This strip closes the lower edge of a robot vacuum's sliding bumper and guides it on the chassis. Measured from the bumper's centre (x right, y ahead, z above the floor), the white PC-ABS bumper is a half ring of 165.2 mm outside radius and 2.2 mm wall that ends at z 33, with four bosses for 2.2 mm screws at 159.4 mm radius, 19, 56, 124 and 161 degrees from x. With the bumper forward, fixed 5.6 mm posts stand at (±66.5, 131.8) and (±147.5, 22), under 12 mm screw heads at z 33.3; the chassis leaves room there only above z 31. The strip holds the bumper against 2.2 N of springs that push it forward, lets it slide back 4 mm and rock 0.8 degrees about either rear post, takes knocks from 3.7 kg at 0.3 m/s, and clears an 18 mm sill. We need 30,000 a year.

The strip has to be a skin and a slide at once, so it is one injection moulding, in the bumper's own PC-ABS so that the two match.

Its wall, about 2.2 mm thick, hangs down to z 23, 5 mm above the sill. At 166.5 mm radius it stands 1.3 mm proud of the bumper and meets low obstacles first.

A 2 mm ledge lies between z 31 and 33, which leaves 0.3 mm under the screw heads. Ears on it take the four screws. At the front posts it widens into tabs with 6.1 mm slots, long enough for the 4 mm travel.

The rear posts get hooks instead of slots. Rocking by 0.8 degrees moves the strip about 1.5 mm sideways there, and a closed slot would jam. The hooks are open inward and leave 1.9 mm outward. The thin tabs and hooks are the weak places, and a hard push must be tested.

CAD program (CadQuery, mm):

```python
"""Bumper strip."""

import math
import cadquery as cq

WALL = 2
DRAFT = 0.6  # degrees
LEAN = math.tan(math.radians(DRAFT))
SCREW, SMALL = 2.9, 2.2  # thread-forming screws
CLEAR = {SCREW: 3.2, SMALL: 2.5}
SKIN = 2.2  # rear wall and bumper
BUMPER_R, BUMPER_Y, BUMPER_END_Y = 165.2, 2, 3  # its centre stands ahead of the body's
SEAM_Z, STRIP_Z, STRIP_R = 33, 23, 166.5
BUMP = 4  # travel
GUIDE_POST, STOP_POST = (66.5, 133.8), (147.5, 24)  # slots ride on the front pair; hooks rest behind the rear pair, and are free sideways
BUMP_TURN = BUMP / 2 / STOP_POST[0]  # radians: a hit on one flank rocks it about the other flank's hook
BUMP_ASIDE = BUMP_TURN * (GUIDE_POST[1] - STOP_POST[1])
STRIP_BOSS_R = 159.4
STRIP_BOSS_AZIMUTHS = (19, 56, 124, 161)


def polar(r, azimuth):
    return r * math.cos(math.radians(azimuth)), r * math.sin(math.radians(azimuth))


def both(points):
    """The points and their mirror images on the left."""
    return [(side * p[0], *p[1:]) for side in (1, -1) for p in points]


def dot(at, d):
    return [(at[0], at[1], d / 2)]


def bar(a, b, width):
    return dot(a, width) + dot(b, width)


def outline(plane, circles):
    """The arcs and common tangents round the circles."""
    angle = 0.01
    here = max(circles, key=lambda c: c[0] * math.cos(angle) + c[1] * math.sin(angle) + c[2])
    tangents = []
    while True:
        turns = [(round((math.atan2(c[1] - here[1], c[0] - here[0]) - math.acos((here[2] - c[2]) / d) - angle) % math.tau, 9), -d, c)
                 for c in circles if (d := math.dist(c[:2], here[:2])) > abs(here[2] - c[2]) + 1e-9]
        turn, _, following = min(turns)
        if (angle := angle + turn) > math.tau + 0.01:
            break
        tangents.append((here, following, angle))
        here = following
    on = lambda c, a: (c[0] + c[2] * math.cos(a), c[1] + c[2] * math.sin(a))
    path = plane.moveTo(*on(tangents[0][0], tangents[0][2]))
    for (_, second, a), (_, _, b) in zip(tangents, tangents[1:] + tangents[:1]):
        path = path.lineTo(*on(second, a)).threePointArc(on(second, a + (b - a) % math.tau / 2), on(second, b))
    return path.close()


def prism(circles, z0, z1):
    """The outline extruded from z0 to z1."""
    return outline(cq.Workplane("XY", origin=(0, 0, z0)), circles).extrude(z1 - z0)


STRIP_BOSSES = [polar(STRIP_BOSS_R, a) for a in STRIP_BOSS_AZIMUTHS]


def bumper_ends():
    y = BUMPER_END_Y - BUMPER_Y
    return (
        cq.Workplane("YZ")
        .polyline([(y - (SEAM_Z - 10) * LEAN, 10), (y + (90 - SEAM_Z) * LEAN, 90), (-10, 90), (-10, 10)])
        .close()
        .extrude(170, both=True)
    )


low = SEAM_Z - WALL
guides, stops = [both([(x, y - BUMPER_Y)]) for x, y in (GUIDE_POST, STOP_POST)]
strip = (
    cq.Workplane("XZ")
    .polyline([
        (BUMPER_R - SKIN, SEAM_Z), (BUMPER_R - SKIN, low), (STRIP_R - 2.3, low), (STRIP_R - 2.15, STRIP_Z),
        (STRIP_R - 0.8, STRIP_Z), (STRIP_R, STRIP_Z + 0.8), (STRIP_R - 0.15, SEAM_Z - 0.8), (STRIP_R - 1, SEAM_Z),
    ])
    .close()
    .revolve(180, (0, 0), (0, 1))
    .cut(bumper_ends())
)

# Ears for the bumper's screws, slotted tabs for the front posts, and hooks for the rear ones
inside = cq.Workplane("XY", origin=(0, 0, low)).circle(BUMPER_R - 1.5).extrude(WALL)
for a in STRIP_BOSS_AZIMUTHS:
    ear = prism(bar(polar(STRIP_BOSS_R, a), polar(BUMPER_R, a), 5.6), low, SEAM_Z)
    strip = strip.union(ear.intersect(inside))
for x, y in guides:
    tab = prism(bar((x, y), (x, y + BUMP), 10.2) + dot((x * 1.1, y * 1.1 + BUMP), 12), low, SEAM_Z)
    strip = strip.union(tab.intersect(inside))
for side, (x, y) in zip((1, -1), stops):
    hook = prism(dot((x - side * BUMP_ASIDE, y - 4.4), 4.6) + dot((x + side * 6, y + BUMP), 4) + dot((x * 1.1, y + BUMP), 16), low, SEAM_Z)
    strip = strip.union(hook.intersect(inside))
    strip = strip.cut(prism([(x + side * u, y + v, 2) for u in (-6, 1.2 + BUMP_ASIDE) for v in (-0.85, 16)], low, SEAM_Z))
for x, y in guides:
    strip = strip.cut(prism(bar((x, y + 0.2), (x, y + BUMP + 0.1), 6.1), low, SEAM_Z))
strip = strip.cut(
    cq.Workplane("XY", origin=(0, 0, low)).pushPoints(STRIP_BOSSES).circle(CLEAR[SMALL] / 2).extrude(WALL)
)

result = strip
```
